Two level bars, front and rear, carry a 40 kg load rack between a drone's legs. Distances are along the bar from its middle. On its inner side, clamps on the legs are centred at ±333.75 mm, each with two M5 threads 19 mm either side of that. Three beams, 25 mm square, are welded to the inner side at -231.7, -26.7 and 178.3, and each brings 65 N down, or 327 N in a hard landing. Each load hangs 26.7 mm beside its beam, at -205, 0 and 205, and so twists it. Two 3 mm plates are welded to the outer side at ±102.5. On the front bar, a control box is held on the outer side by M4 screws at 10 and 70; both bars are to be alike. The clamps' positions vary by a few tenths of a millimetre. It is used outdoors; 240 are needed each year.

Flat faces make the welds and bolted joints simple, so I use square tube, 25 mm to match the beams, in 6061, which welds well. It is sawn to 730 mm, which leaves 12 mm beyond the last bolts, and is anodised after welding.

Taken as resting on the clamps, the bar bends most at the middle beam, whose twist adds to the bending on the side where its load hangs: 309 mm x 327 N = 101 N m. With a 1.5 mm wall and rounded corners the section modulus is 1005 mm³, so the stress is 101 MPa. Beside a weld this alloy holds only about 110, so the margin is thin, and a drop test must confirm it.

All holes pass through the upright walls at mid-height, where bending costs least. A bolt squeezing both walls would crush the tube. Each head therefore enters through a 9.5 mm hole and bears on the far wall only. The holes for the clamps are 6.6 mm, to allow for their variation.

The rear bar is the same part, rolled half a turn about its length before welding. Turned end for end, it would have an unused 9.5 mm hole for the control box at -10, where it runs 0.55 mm under the middle beam and into its weld. Rolled, it keeps the hole at 10, 19 mm clear of the beam, and the clamps' bolts still enter from outside. In the welding jig, the 9.5 mm holes for the box must therefore face each other across the rack.

The part in CadQuery (millimetres):

```python
"""Crossbar."""

import math
import cadquery as cq


def cos(degrees):
    return math.cos(math.radians(degrees))


RING_R = 445
APOTHEM = RING_R * cos(30)
CLEAR = {3: 3.4, 4: 4.5, 5: 5.5, 6: 6.6}
LEG_X = APOTHEM * cos(30)
LEG_CLAMP_BOLT_Y = 19
BAR = 25
BAR_WALL = 1.5
CROSSBAR_L = 730
RELEASE_BOX_X = 35
RELEASE_BOX_SCREWS = (-25, 35)


def square_tube(length, holes):
    """Along x, with cross holes (x, d, side) along y; a screw's head passes the wall on that side and bears on the other."""
    bore = BAR - 2 * BAR_WALL
    inside = cq.Workplane().box(length, bore, bore).edges("|X").fillet(2 - BAR_WALL)
    tube = cq.Workplane().box(length, BAR, BAR).edges("|X").fillet(2).cut(inside)
    for x, d, side in holes:
        wall = cq.Plane(origin=(0, side * BAR / 2, 0), xDir=(1, 0, 0), normal=(0, side, 0))
        tube = (
            tube.copyWorkplane(cq.Workplane(wall))
            .pushPoints([(x, 0)])
            .cboreHole(d, HEAD_PASS, BAR / 2)
        )
    return tube


HEAD_PASS = 9.5
RACK_BOLT_XS = [side * LEG_X + x for side in (-1, 1) for x in (-LEG_CLAMP_BOLT_Y, LEG_CLAMP_BOLT_Y)]
RELEASE_BOX_XS = [RELEASE_BOX_X + x for x in RELEASE_BOX_SCREWS]
CROSSBAR_HOLES = [*[(x, CLEAR[6], -1) for x in RACK_BOLT_XS], *[(x, CLEAR[4], 1) for x in RELEASE_BOX_XS]]


def make_crossbar():
    """The rear one is rolled half a turn about its length, not turned end for end, so that the middle beam's weld clears the box's holes."""
    return square_tube(CROSSBAR_L, CROSSBAR_HOLES)


result = make_crossbar()
```
